- Keeps grease in, and water and dust out, between a robot's wrist casting and the flat cover of its spur gears.
- Datum: the upper gear's axis; the lower gear's lies 78 mm below.
- Gear pocket in the casting: the outline round two circles, radius 52 above and 34 below.
- Cover: the same kind of outline, radius 68 above and 46 below.
- Nine M4 screws. Five lie at radius 60 from the upper axis, at -10, 45, 90, 135 and 190°; four at radius 40 from the lower, at 0, -60, -120 and 180°.
- No pressure inside; IP65 outside.
- Yearly need: 400.

Grease rules out many rubbers; NBR stands it. Since both faces are milled, 1 mm of sheet closes the joint when the screws squeeze it to about 0.85 mm, and M4 screws can do that without bowing the cover.

The outer edge follows the cover, so nothing sticks out to be torn. The inner edge follows the pocket, so no rubber hangs toward the gears. This leaves a band 16 mm wide at the top and 12 mm at the bottom. Holes of 4.5 mm sit in or near its middle, with 5.75 mm of rubber on each side above and at least 2.7 mm below.

It is cut by laser from sheet: no die to pay for, and the holes come in the same cut as the outline.

The part in build123d (millimetres):

```python
"""Gear gasket."""

import math
from typing import NamedTuple
from build123d import *

X, Y, Z = Vector(1, 0, 0), Vector(0, 1, 0), Vector(0, 0, 1)


def on(at, out):
    """A face through a point; its z points out of the metal."""
    return Plane(at, x_dir=Y if abs(out.X) > 0.5 else X, z_dir=out)


def polar(r, angle, centre=(0, 0)):
    return centre[0] + r * math.cos(math.radians(angle)), centre[1] + r * math.sin(math.radians(angle))


def circle_of(pcd, count, first=None):
    return [polar(pcd / 2, (180 / count if first is None else first) + k * 360 / count) for k in range(count)]


def corners_of(width, height):
    return [(i * width / 2, j * height / 2) for i in (1, -1) for j in (1, -1)]


def oblong(width, height, radius, centre=(0, 0)):
    """A rounded rectangle as circles for hull()."""
    return [(centre[0] + x, centre[1] + y, radius) for x, y in corners_of(width - 2 * radius, height - 2 * radius)]


class Pad(NamedTuple):
    """A milled face: a diameter, or (width, height). `hole` is open already; metal stands `over` it as cast."""
    face: Plane
    size: object
    hole: float = 0
    over: float = 7


class Bore(NamedTuple):
    """Steps (diameter, depth) about one axis, each with a lead-in. `cored`: the opening that the casting has."""
    face: Plane
    steps: list
    cored: float = 0
    lead: float = 0.5


class Holes(NamedTuple):
    """A pattern of holes: "drill", "tap", "ream", or "jig ream" down to the drill's point; `through` ones run out at their depth. `sink`: (diameter, depth), from `over` above the face."""
    face: Plane
    spots: list
    d: float
    depth: float
    kind: str = "drill"
    through: bool = True
    sink: tuple = ()
    over: float = 0
    pitch: float = 0


class Pocket(NamedTuple):
    """The hull of circles (x, y, radius), milled to a depth."""
    face: Plane
    circles: list
    depth: float


class Groove(NamedTuple):
    """A circlip's groove in a bore, from `depth` outward."""
    face: Plane
    bore: float
    d: float
    depth: float
    width: float


class Round(NamedTuple):
    """A turned piece: steps (diameter, length) outside and inside from z = start; grooves (diameter, z, width); keyseats (key, z of its middle);
    leads {z: height}: the corners that a seal's lip rides up."""
    outside: list
    inside: list = []
    start: float = 0
    grooves: list = []
    keyseats: list = []
    edge: float = 0.5
    leads: dict = {}


class Gear(NamedTuple):
    """Teeth from z = start to end on a turned blank; keyway: (width, reach from the axis)."""
    module: float
    teeth: int
    start: float
    end: float
    blank: Round
    keyway: tuple = ()


class Reducer(NamedTuple):
    """A reducer unit from its output face (z = 0) toward its input. Bolt circles: (pcd, count, thread); the carrier's dowel: (radius, diameter)."""
    length: float
    case: tuple
    flange: tuple
    case_bolts: tuple
    carrier: float
    carrier_bolts: tuple
    dowel: tuple
    spigot: tuple
    o_ring: tuple
    input: Round
    hollow: float = 0


PITCH = {3: 0.5, 4: 0.7, 5: 0.8, 6: 1.0, 8: 1.25, 10: 1.5, 12: 1.75, 16: 2.0}
CLEAR = {3: 3.4, 4: 4.5, 5: 5.5, 6: 6.6, 8: 9, 10: 11, 12: 13.5, 16: 17.5}
A3_UNIT = Reducer(88, (176, 5, 88), (220, 34, 58), (198, 16, 10), 148, (120, 12, 12), (60, 8), (80, 6), (179, 2), Round([(20, 14), (34, 16), (20, 26), (40, 50)], [(0, 61), (22, 45)], 40))


def bolts(face, circle, depth, kind="tap", first=None, **more):
    """Holes on a unit's bolt circle."""
    pcd, count, thread = circle
    return Holes(face, circle_of(pcd, count, first), thread if kind == "tap" else CLEAR[thread], depth, kind, **{"through": kind != "tap", **more})


BASE_REAR = 285
REAR_DUCT = (200, 186)
FLOOR_FACE, FLOOR_R, FLOOR_THICK = on((0, 0, 9), -Z), 174, 2  # the cover that the harness's slack loop lies on
FLOOR_BOLTS = Holes(FLOOR_FACE, circle_of(326, 3, 90), 5, 12, "tap", False, (20, 0), 4)
BOX_MIDDLE = 100
BOX_SIZE = (260, 176)
BOX_DEPTH = 108
BASE_BACK = on((BASE_REAR, 0, BOX_MIDDLE), X)
BOX_BOLTS = Holes(BASE_BACK, corners_of(176, 132), 6, 14, "tap", False)
BOX_WINDOW = (152, 140)
PLATE_THICK = 3
PANEL_THICK = 5
GASKET_THICK = 1
PLATE_BOLTS = Holes(on((0, 0, BOX_DEPTH), Z), corners_of(236, 152) + [(0, 76), (0, -76)], 6, 12, "tap", False)
SOCKETS = {"Power socket": ((48, -38), (130, 32), (108, 35)), "Signal socket": ((-72, -38), (83, 32), (60, 35))}
EARTH_STUD = (-92, 42)
BOARD_AT = (30, 30)
BOARD_SIZE = (120, 64)
BOARD_HOLES = (110, 54)
BOARD_THICK = 1.6
CELL_SPOTS, HOLDER_HOLES = [(-10, 11), (-10, -11)], [(2.75, 6), (49.25, -6)]  # two AA holders: their plus ends, and their screws from there
ARM_FACE = 110
ARM_BACK = 238
HATCH_FACE = on((-15, ARM_BACK - 2, 440), Y)
HATCH_SIZE = (116, 330)
HATCH_BOLTS = Holes(HATCH_FACE, [(x, y) for x in (-47, 47) for y in (-150, -50, 50, 150)], 6, 11, "tap", False)
A3_CASE_Y = ARM_FACE - A3_UNIT.flange[2]
ELBOW_HATCH, ELBOW_HATCH_D = on((-162, A3_CASE_Y, 86), Y), 92
ELBOW_HATCH_BOLTS = bolts(ELBOW_HATCH, (76, 4, 5), 10)
UPPER_SPUR = Gear(1.5, 64, 64, 74, Round([(30, 4), (99, 10)], [(17, 14)], 60), (5, 10.8))
LOWER_SPUR = Gear(1.5, 40, 64, 74, Round([(30, 4), (63, 10)], [(17, 14)], 60), (5, 10.8))
CROSS_DROP = UPPER_SPUR.module * (UPPER_SPUR.teeth + LOWER_SPUR.teeth) / 2
COVER_OUTLINE = [(0, 0, 68), (0, -CROSS_DROP, 46)]
GEAR_POCKET = [(0, 0, 52), (0, -CROSS_DROP, 34)]
COVER_SPOTS = [polar(60, a) for a in (-10, 45, 90, 135, 190)] + [polar(40, a, (0, -CROSS_DROP)) for a in (0, -60, -120, 180)]
GRIPPER_X = -154
PAD_SIZE = (196, 260)
FOAM_THICK = 25
SUCTION_SPOTS = [(GRIPPER_X + 62 * i, 83 * j) for i in (-1, 0, 1) for j in (-1, 0, 1)]
LID_SPOTS = [(GRIPPER_X + x, y) for x in (-91, 91) for y in (-122, -41, 41, 122)] + [(GRIPPER_X, 123), (GRIPPER_X, -123)]
PAD_OUTLINE, CHAMBER_OUTLINE = oblong(*PAD_SIZE, 6, (GRIPPER_X, 0)), oblong(168, 232, 12, (GRIPPER_X, 0))
SUCTION_CELL = (52, 73, 5)
STANDOFF_SPOTS = [(BOARD_AT[0] + x, BOARD_AT[1] + y) for x, y in corners_of(*BOARD_HOLES)]
USER_HOLE = 16


def rounded_polygon(corners, plane=Plane.XY):
    """A sketch through corners (x, y) or (x, y, radius)."""
    with BuildSketch(plane) as sketch:
        Polygon(*[c[:2] for c in corners], align=None)
        for corner in corners:
            if len(corner) > 2:
                fillet(sketch.vertices().sort_by_distance((*corner[:2], 0))[0], corner[2])
    return sketch.sketch


def belt(circles, grow=0.0):
    """The hull of circles (x, y, radius) as its arcs, anticlockwise: (centre, radius, from angle, to angle)."""
    mid = [sum(c[k] for c in circles) / len(circles) for k in (0, 1)]
    ring = sorted(circles, key=lambda c: math.atan2(c[1] - mid[1], c[0] - mid[0]))
    ways = [math.degrees(math.atan2(b[1] - a[1], b[0] - a[0]) - math.acos((a[2] - b[2]) / math.dist(a[:2], b[:2]))) for a, b in zip(ring, ring[1:] + ring[:1])]
    return [(c[:2], c[2] + grow, ways[k - 1], ways[k - 1] + (ways[k] - ways[k - 1]) % 360) for k, c in enumerate(ring)]


def hull(circles, plane=Plane.XY, grow=0.0):
    arcs = belt(circles, grow)
    with BuildSketch(plane) as sketch:
        with BuildLine():
            for (centre, r, a, b), (centre_2, r_2, a_2, _) in zip(arcs, arcs[1:] + arcs[:1]):
                ThreePointArc(polar(r, a, centre), polar(r, (a + b) / 2, centre), polar(r, b, centre))
                Line(polar(r, b, centre), polar(r_2, a_2, centre_2))
        make_face()
    return sketch.sketch


def turned(outline, face=Plane.XY, mode=Mode.ADD):
    """Revolves (radius, height) about the face's normal, into the part being built."""
    revolve(rounded_polygon(outline, Plane(face.origin, face.x_dir, -face.y_dir)), Axis(face.origin, face.z_dir), mode=mode)


def disc(d, start, end, face=Plane.XY, mode=Mode.ADD):
    turned([(0, start), (d / 2, start), (d / 2, end), (0, end)], face, mode)


def drill_of(holes):
    """Diameter and depth of the drilling that the holes begin with."""
    pitch = holes.pitch or PITCH.get(holes.d, 0)
    d = {"tap": round(holes.d - pitch, 1), "drill": holes.d}.get(holes.kind, holes.d - 0.2)
    return d, holes.depth + (0 if holes.through else {"tap": 2.2 * pitch, "ream": 1}.get(holes.kind, 0))


def machine(*cuts):
    """Takes pads, bores, holes, pockets and grooves from the part being built."""
    for cut in cuts:
        if isinstance(cut, Pad):
            with BuildSketch(cut.face) as pad:
                Rectangle(*cut.size) if isinstance(cut.size, tuple) else Circle(cut.size / 2)
            extrude(pad.sketch, cut.over, mode=Mode.SUBTRACT)
        elif isinstance(cut, Pocket):
            extrude(hull(cut.circles, cut.face), cut.depth, dir=-cut.face.z_dir, mode=Mode.SUBTRACT)
        elif isinstance(cut, Groove):
            disc(cut.d, -cut.depth, cut.width - cut.depth, cut.face, Mode.SUBTRACT)
        elif isinstance(cut, Bore):
            outline, top, wider = [(0, 0)], 0, math.inf
            for d, depth in cut.steps:
                lead = cut.lead if wider - d > 4 * cut.lead else 0
                outline += [(d / 2 + lead, -top)] * bool(lead) + [(d / 2, -top - lead), (d / 2, -depth)]
                top, wider = depth, d
            turned(outline + [(0, -top)], cut.face, Mode.SUBTRACT)
        else:
            (core, drilled), r = drill_of(cut), cut.d / 2
            outline = [(0, cut.over), (cut.sink[0] / 2, cut.over), (cut.sink[0] / 2, -cut.sink[1]), (r, -cut.sink[1])] if cut.sink else [(0, 0), (r, 0)]
            if cut.through:
                outline += [(r, -cut.depth - 1), (0, -cut.depth - 1)]
            else:
                outline += dict.fromkeys([(r, -cut.depth), (core / 2, -cut.depth), (core / 2, -drilled), (0, -drilled - core / 2 * math.tan(math.radians(20)))])
            with BuildPart(mode=Mode.PRIVATE) as hole:
                turned(outline)
            with Locations([cut.face * Pos(spot) for spot in cut.spots]):
                add(hole.part, mode=Mode.SUBTRACT)


def make_flat(outline, thick, openings=(), holes=(), taps=()):
    """A flat piece on z = 0; outline and openings are hulls of circles, holes are (diameter, spots)."""
    with BuildPart() as part:
        with BuildSketch():
            add(hull(outline)) if len(outline) > 1 else Circle(outline[0][2])
            for opening in openings:
                add(hull(opening), mode=Mode.SUBTRACT)
            for d, spots in holes:
                with Locations(*spots):
                    Circle(d / 2, mode=Mode.SUBTRACT)
        extrude(amount=thick)
        machine(*taps)
    return part.part


FLATS = {  # outline, thickness, openings, holes
    "connector plate": (oblong(*BOX_SIZE, 14), PANEL_THICK, [oblong(*opening, 3, spot) for spot, _, opening in SOCKETS.values()],
                        [(CLEAR[6], PLATE_BOLTS.spots + [EARTH_STUD]), (4.2, STANDOFF_SPOTS)]),
    "plate gasket": (oblong(*BOX_SIZE, 14), GASKET_THICK, [oblong(220, 136, 8)], [(CLEAR[6], PLATE_BOLTS.spots)]),
    "entry gasket": (oblong(REAR_DUCT[0] - 4, 164, 8), GASKET_THICK, [oblong(BOX_WINDOW[0] + 2, BOX_WINDOW[1] + 2, 6)], [(CLEAR[6], BOX_BOLTS.spots)]),
    "base cover": ([(0, 0, FLOOR_R)], FLOOR_THICK, [], [(CLEAR[5], FLOOR_BOLTS.spots)]),
    "arm cover": (oblong(*HATCH_SIZE, 14), PLATE_THICK, [], [(CLEAR[6], HATCH_BOLTS.spots)]),
    "elbow cover": ([(0, 0, ELBOW_HATCH_D / 2)], PLATE_THICK, [], [(CLEAR[5], ELBOW_HATCH_BOLTS.spots), (USER_HOLE, [(0, 0)])]),
    "gear gasket": (COVER_OUTLINE, GASKET_THICK, [GEAR_POCKET], [(CLEAR[4], COVER_SPOTS)]),
    "vacuum gasket": (PAD_OUTLINE, GASKET_THICK, [CHAMBER_OUTLINE], [(CLEAR[4], LID_SPOTS)]),
    "foam pad": (PAD_OUTLINE, FOAM_THICK, [oblong(*SUCTION_CELL, spot) for spot in SUCTION_SPOTS], []),
    "battery board": (oblong(*BOARD_SIZE, 3), BOARD_THICK, [], [(3.2, corners_of(*BOARD_HOLES)), (2.6, [(x + dx, y + dy) for x, y in CELL_SPOTS for dx, dy in HOLDER_HOLES])]),
}

result = make_flat(*FLATS['gear gasket'])
```
